A submarine's drive motor hangs on the dry side of a clear polycarbonate end cover. Something has to join the two, at 2,000 a year.

Datum: the motor's axis and the cover's inner face. The motor is 36 mm across and weighs 165 g, with two M3 holes 12.5 mm either side of the axis, 6 mm deep, and a centring boss 13 mm across and 3.4 mm high. The cover has a 32 mm hole in its middle. Through that hole comes the nose of a seal housing, 16 mm across, which reaches 2.4 mm past the cover's inner face and centres the motor by its boss. The nose must not touch the motor's face.

Three M3 screws on a 25 mm radius, at 90°, 210° and 330°, clamp housing and cover from outside; their washers, 7 mm across, and nuts land on your part. Each may pull with over 1 kN, and the polycarbonate must not be crushed. Stall torque is 0.09 N m.

A flat disc does all of this, so I laser it from aluminium sheet with every hole in the same cut. It needs no bends and no machining.

At 3.42 mm thick, it holds the motor's face 1 mm clear of the housing's nose, while the boss still enters the nose by 2.4 mm. The middle hole is 16.6 mm and the screw holes 3.4 mm. They are loose on purpose: the housing centres the motor, and the plate only clamps it.

The 62 mm diameter covers the washers, which reach 28.5 mm out, and spreads the screws' pull over the cover. Between the 32 mm hole and the rim there are about 2,200 mm², so 3.5 kN presses with 1.6 MPa on average. Near the screws it is far more: through the plate each pull widens at about 30°, from the 7 mm washer to an 11 mm circle. That leaves some 85 mm² round the hole, so 1.17 kN presses there with about 14 MPa. Polycarbonate yields near 60 MPa, so it is not crushed.

The motor's screw heads stand inside the cover's hole. Stalled, each of these screws holds 0.09 / 0.025 = 3.6 N, which is trivial.

The part in build123d (millimetres):

```python
"""Motor plate.

z = 0 is the face that the motor bears on; the cover's inner face lies at z = MOUNT_T.
y points away from the screw at 90 degrees, so the screws' angles are taken negative.
"""

import math
from build123d import *

COVER_T = 8
MOTOR_HOLES = 12.5
MOTOR_PLATE_D = 62
MOUNT_T = 3.42
MOUNT_R = 25
MOUNT_ANGLES = (90, 210, 330)
HOUSING_PILOT = (16, COVER_T + MOUNT_T - 1)
SIDES = (1, -1)
CUT = Mode.SUBTRACT


def polar(r, angle):
    return r * math.cos(math.radians(angle)), r * math.sin(math.radians(angle))


def motor_plate_holes():
    screws = [*(polar(MOUNT_R, -a) for a in MOUNT_ANGLES), *((s * MOTOR_HOLES, 0) for s in SIDES)]
    return [*((x, y, 3.4) for x, y in screws), (0, 0, HOUSING_PILOT[0] + 0.6)]


def disc(d, x=0, y=0):
    return Face(Wire.make_circle(d / 2, Plane((x, y, 0))))


with BuildPart() as plate:
    with BuildSketch():
        Circle(MOTOR_PLATE_D / 2)
        add([disc(d, x, y) for x, y, d in motor_plate_holes()], mode=CUT)
    extrude(amount=MOUNT_T)

result = plate.part
```
